I'd like you to design the fixed core of a drone's outrunner motor, the piece that holds both bearings and the wound stator. 1,200 a year.

z = 0 is the face it stands on, upward positive. Below is a ring with a 26.06 mm centring hole and four M4 screws coming up on a 38 mm circle, on the diagonals. The bearings are 15 x 24 x 5 mm, at z = 2 to 7 and 12 to 17. A 0.5 mm wave washer goes under the upper one. The stator's bore is 58 mm, from z = 8 to 16, and it is bonded on. The spinning cap's spokes begin at z = 19.5.

The propeller pulls up with 88 N, which reaches you through the lower bearing, and the stator reacts with 3 N m. The motor is open to the weather and is cooled by air drawn through its middle.

Bearing alignment and the stator's centring decide this part, so all its seats are turned from 6061-T6; windows and threads are milled afterwards.

Lift pushes the lower bearing upward, so its shoulder lies above it, at z = 7, with a 21 mm bore. That bearing is pressed into 23.99 mm. The upper seat is 24.01 mm, so that its bearing can slide on the wave washer, and starts at z = 11.5 to make room for it.

Outside, a 26 mm pilot, 1.5 mm long, centres the base. A 61 mm step up to z = 8 sets the stator's height, and 57.94 mm above it leaves a thin bond. 3 N m at that radius is about 100 N on 1,450 mm² of glue, under 0.1 MPa.

Four windows between 14.5 and 27 mm radius let air through and save mass. The 8 mm spokes between them stand on the diagonals, where the M4 threads, 8 mm deep, need the metal.

The model, in build123d:

```python
"""Motor base."""

from build123d import *

CORE = {3: 2.5, 4: 3.3}  # tap drills
WAVE_T = 0.5
MOTOR_PILOT = 26
MOTOR_SCREW_R = 19
BEARING_D = 24
BEARING_W = 5
BEARINGS_Z = (2, 12)
STATOR_BORE = 58
STACK_Z = 8
BASE_H, BASE_WINDOW, BASE_SPOKE, BASE_CORNER, BASE_THREAD = BEARINGS_Z[1] + BEARING_W, (14.5, 27), 8, 3.5, 8
BASE_OUTSIDE = [(MOTOR_PILOT, -1.5, 0.3), (MOTOR_PILOT, 0), (STATOR_BORE + 3, 0), (STATOR_BORE + 3, STACK_Z), (STATOR_BORE - 0.06, STACK_Z), (STATOR_BORE - 0.06, BASE_H, 0.5)]
FIXED_SEAT, FLOATING_SEAT = BEARING_D - 0.01, BEARING_D + 0.01  # the lower bearing is pressed in; the upper one slides on its wave washer
BASE_BORE = [(FIXED_SEAT, -1.5, 0.3), (FIXED_SEAT, BEARINGS_Z[0] + BEARING_W), (BEARING_D - 3, BEARINGS_Z[0] + BEARING_W), (BEARING_D - 3, BEARINGS_Z[1] - WAVE_T),
             (FLOATING_SEAT, BEARINGS_Z[1] - WAVE_T), (FLOATING_SEAT, BASE_H, 0.3)]
HANG = (Align.CENTER, Align.CENTER, Align.MAX)


def broken(profile, bore=False):
    """A turned outline with its chamfers written out as points."""
    points = [Vector(p[0] / 2, p[1]) for p in profile]
    face = Vector(1 if bore else -1, 0)
    around, out = [points[0] + face, *points, points[-1] + face], []
    for k, p in enumerate(profile):
        out += [points[k] + (around[k + n] - points[k]).normalized() * p[2] for n in (0, 2)] if len(p) > 2 else [points[k]]
    return [(2 * p.X, p.Y) for p in out]


def half_section(outside, bore=None):
    """The sketch that a turned piece is revolved from."""
    inside = broken(bore, True) if bore else [(0, outside[0][1]), (0, outside[-1][1])]
    with BuildSketch(Plane.XZ, mode=Mode.PRIVATE) as section:
        Polygon(*[(d / 2, z) for d, z in broken(outside) + inside[::-1]], align=None)
    return section.sketch


def tapped(d, thread, hole):
    """A blind tapped hole, down from z = 0."""
    with BuildPart(mode=Mode.PRIVATE) as cutter:
        Cylinder(d / 2, thread, align=HANG)
        Cylinder(CORE[d] / 2, hole, align=HANG)
    return cutter.part


def spoked_windows(radii, spoke, count, corner):
    """Windows between a hub and a rim; four spokes stand on the diagonals, six on the x axis."""
    with BuildSketch(mode=Mode.PRIVATE) as windows:
        Circle(radii[1])
        Circle(radii[0], mode=Mode.SUBTRACT)
        with PolarLocations(0, count // 2, 45 if count == 4 else 0, 180):
            Rectangle(3 * radii[1], spoke, mode=Mode.SUBTRACT)
        fillet([v for v in windows.vertices() if abs(v.Y) > 0.01], corner)
    return windows.sketch


def base_windows():
    return spoked_windows(BASE_WINDOW, BASE_SPOKE, 4, BASE_CORNER)


with BuildPart() as base:
    revolve(half_section(BASE_OUTSIDE, BASE_BORE).faces(), Axis.Z)
    extrude(base_windows(), BASE_H, mode=Mode.SUBTRACT)
    with Locations(Rot(X=180)), PolarLocations(MOTOR_SCREW_R, 4, 45):
        add(tapped(4, BASE_THREAD, BASE_THREAD + 2), mode=Mode.SUBTRACT)

result = base.part
```
